- Carries a 200 mm, 0.52 N wafer on a robot's wrist and brings vacuum to three pads; 200 a year.
- Datum: wafer centre, x towards the wrist, z = 0 at the underside of the thin part.
- Pads: 7 mm across, 0.7 mm high on 0.1 mm tape, at radius 36 mm and 60, 180 and 300°. Rims at most z = 2.4. Worn pads are prised out.
- Thicker sections only beyond x = 105.
- Wrist: face at z = -2.9; 5 mm dowel at x = 198; four DIN 965 M4 screws around it, 20 mm along x by 13 mm across, heads sunk in the top.
- A bonded cover closes the air passage from below: 8 mm wide, on the 36 mm circle and along the centre line to the inlet at x = 183. Its top is at z = 0.5.
- Wafer lean at most 0.75 mm across its diameter, clamped at x = 188.
- Vacuum up to 83 kPa; isopropanol wipes.
- The wafer's charge drains through the pads and their conductive tape into the blade, and on to the wrist.

Lean governs, so the blade is thickened behind the wafer. Ring and neck are 2.1 mm; from x = 108 a rib 24 mm wide makes the shank 5 mm. Without the rib, the wafer alone would cause about 1 mm of lean. The rib also gives depth for the 2.2 mm screw heads.

Aluminium 6061-T6, milled from plate and anodised, keeps the mass near 60 g without the cover. A ring 84 mm outside and 52 mm inside ties the three pads together and saves 12 g at the tip against a disc.

Pad pockets are 7.2 mm across and 0.5 mm deep, each with a notch for a pick. Their floors and the wrist face are kept bare of anodising, which would insulate the wafer from the wrist. The channel is 2.5 mm wide, 0.8 mm high in the neck but 0.6 mm in the ring, which leaves 0.5 mm of metal under the pockets. Beside it run a 1 mm dry seat for the cover and a glue step 0.1 mm deep. One shank edge has a shallow relief.

The model, in build123d:

```python
"""Blade."""

from math import cos, radians, sin, tan
from build123d import *

RING_D = 84
OPENING_D = 52
NECK_W = 26
NECK_R = 25
SHANK_W = 39
SHOULDER_X = 94
SCALLOP_R = 8
RELIEF_X = (137, 181)
RELIEF_DEPTH = 4
ROOT_END = 218
BLADE_T = 2.1  # 2.4 over the pads, where 200 mm wafer slots take under 2.5
EDGE_BREAK = 0.2
RIB_X, RIB_W, RIB_R = (108, 214), 24, 3
ROOT_T = 5
RIB_H = ROOT_T - BLADE_T
MOUNT_X = 198
MOUNT_PITCH = (20, 13)
MOUNT_SINK_D = 7.8
MOUNT_RIM_H = 0.4  # takes the rim of the head, which then lies 0.1 under the face
M4_CLEAR = 4.5
DOWEL_D = 5
DOWEL_SINK_D = 5.5
CHANNEL_W, RING_CHANNEL_H, NECK_CHANNEL_H = 2.5, 0.6, 0.8  # clear over the cover
COVER_W, COVER_T, COVER_R = 8, 0.5, 2
GLUE_STEP_W, GLUE_GAP, BOND_LINE = 2, 0.25, 0.1
LEDGE_W = COVER_W + 2 * GLUE_GAP
PORT_D = 1.5
INLET_X = 183  # the front screws squeeze the wrist's 2 x 1 O-ring here
PAD_CIRCLE_R = 36
PAD_ANGLES = (60, 180, 300)
PAD_D = 7
PAD_T = 0.7
PAD_PROUD = 0.3
NOTCH_W, NOTCH_REACH = 2, 4.6
TAPE_T = 0.1
POCKET_D = PAD_D + 0.2
POCKET_SINK_D, POCKET_SINK_ANGLE = 8.2, 120
POCKET_SINK_H = (POCKET_SINK_D - POCKET_D) / 2 / tan(radians(POCKET_SINK_ANGLE / 2))
POCKET_DEPTH = TAPE_T + PAD_T - PAD_PROUD
PADS = [(PAD_CIRCLE_R * cos(radians(a)), PAD_CIRCLE_R * sin(radians(a))) for a in PAD_ANGLES]
MOUNTS = [(MOUNT_X + i * MOUNT_PITCH[0] / 2, j * MOUNT_PITCH[1] / 2) for i in (-1, 1) for j in (-i, i)]
FROM_LEFT = (Align.MIN, Align.CENTER)


def paddle(ring_d, neck_w, blend_r, length):
    """A disc with a neck blended into it."""
    with BuildSketch() as plan:
        Circle(ring_d / 2)
        Rectangle(length, neck_w, align=FROM_LEFT)
        fillet(plan.vertices().filter_by_position(Axis.X, 0, ring_d / 2), blend_r)
    return plan.sketch


def blade_plan():
    with BuildSketch() as plan:
        add(paddle(RING_D, NECK_W, NECK_R, SHOULDER_X))
        Circle(OPENING_D / 2, mode=Mode.SUBTRACT)
        with Locations((SHOULDER_X, 0)):
            Rectangle(ROOT_END - SHOULDER_X, SHANK_W, align=FROM_LEFT)
            with GridLocations(0, NECK_W + 2 * SCALLOP_R, 1, 2):
                Circle(SCALLOP_R, mode=Mode.SUBTRACT)
        with Locations((sum(RELIEF_X) / 2, SHANK_W / 2 - RELIEF_DEPTH + SCALLOP_R)):
            SlotCenterToCenter(RELIEF_X[1] - RELIEF_X[0], 2 * SCALLOP_R, mode=Mode.SUBTRACT)
    return plan.sketch


def rib_plan():
    with BuildSketch() as plan:
        with Locations((RIB_X[0], 0)):
            RectangleRounded(RIB_X[1] - RIB_X[0], RIB_W, RIB_R, align=FROM_LEFT)
    return plan.sketch


def trunk_plan(width):
    """A band that runs from the inlet along the neck to the ring."""
    with BuildSketch() as plan:
        with Locations(((PAD_CIRCLE_R + INLET_X) / 2, 0)):
            SlotCenterToCenter(INLET_X - PAD_CIRCLE_R, width)
    return plan.sketch


def track_plan(width, blend_r=0):
    """The trunk, and a band round the ring under the pads."""
    with BuildSketch() as plan:
        Circle(PAD_CIRCLE_R + width / 2)
        add(trunk_plan(width))
        if blend_r:
            fillet(plan.vertices().filter_by_position(Axis.X, 0, RING_D / 2), blend_r)
        Circle(PAD_CIRCLE_R - width / 2, mode=Mode.SUBTRACT)
    return plan.sketch


def ledge_plan(inset=0):
    return track_plan(LEDGE_W - 2 * inset, COVER_R - GLUE_GAP + inset)


def glue_step_plan():
    with BuildSketch() as plan:
        add(ledge_plan())
        add(ledge_plan(GLUE_STEP_W), mode=Mode.SUBTRACT)
    return plan.sketch


with BuildPart() as blade:
    extrude(blade_plan(), BLADE_T)
    chamfer(blade.edges().filter_by(Plane.XY), EDGE_BREAK)
    extrude(rib_plan(), -RIB_H)
    chamfer(blade.edges().group_by(Axis.Z)[0], EDGE_BREAK)
    for plan, height in ((ledge_plan(), 0), (glue_step_plan(), BOND_LINE),
                         (track_plan(CHANNEL_W), RING_CHANNEL_H), (trunk_plan(CHANNEL_W), NECK_CHANNEL_H)):
        with BuildSketch(Plane.XY.offset(COVER_T + height)):
            add(plan)
        extrude(amount=-ROOT_T, mode=Mode.SUBTRACT)
    with Locations((0, 0, BLADE_T)):
        with Locations(PADS):
            CounterBoreHole(PORT_D / 2, POCKET_D / 2, POCKET_DEPTH)
            Cone(POCKET_D / 2, POCKET_SINK_D / 2, POCKET_SINK_H, align=(Align.CENTER, Align.CENTER, Align.MAX), mode=Mode.SUBTRACT)
        with Locations(MOUNTS):
            Hole(MOUNT_SINK_D / 2, MOUNT_RIM_H)
            with Locations((0, 0, -MOUNT_RIM_H)):
                CounterSinkHole(M4_CLEAR / 2, MOUNT_SINK_D / 2, counter_sink_angle=90)
        with Locations((MOUNT_X, 0)):
            CounterSinkHole(DOWEL_D / 2, DOWEL_SINK_D / 2, counter_sink_angle=90)
    with BuildSketch(Plane.XY.offset(BLADE_T)):
        with PolarLocations(PAD_CIRCLE_R - NOTCH_REACH / 2, len(PADS), PAD_ANGLES[0]):
            SlotOverall(NOTCH_REACH, NOTCH_W)
    extrude(amount=-POCKET_DEPTH, mode=Mode.SUBTRACT)

result = blade.part
```
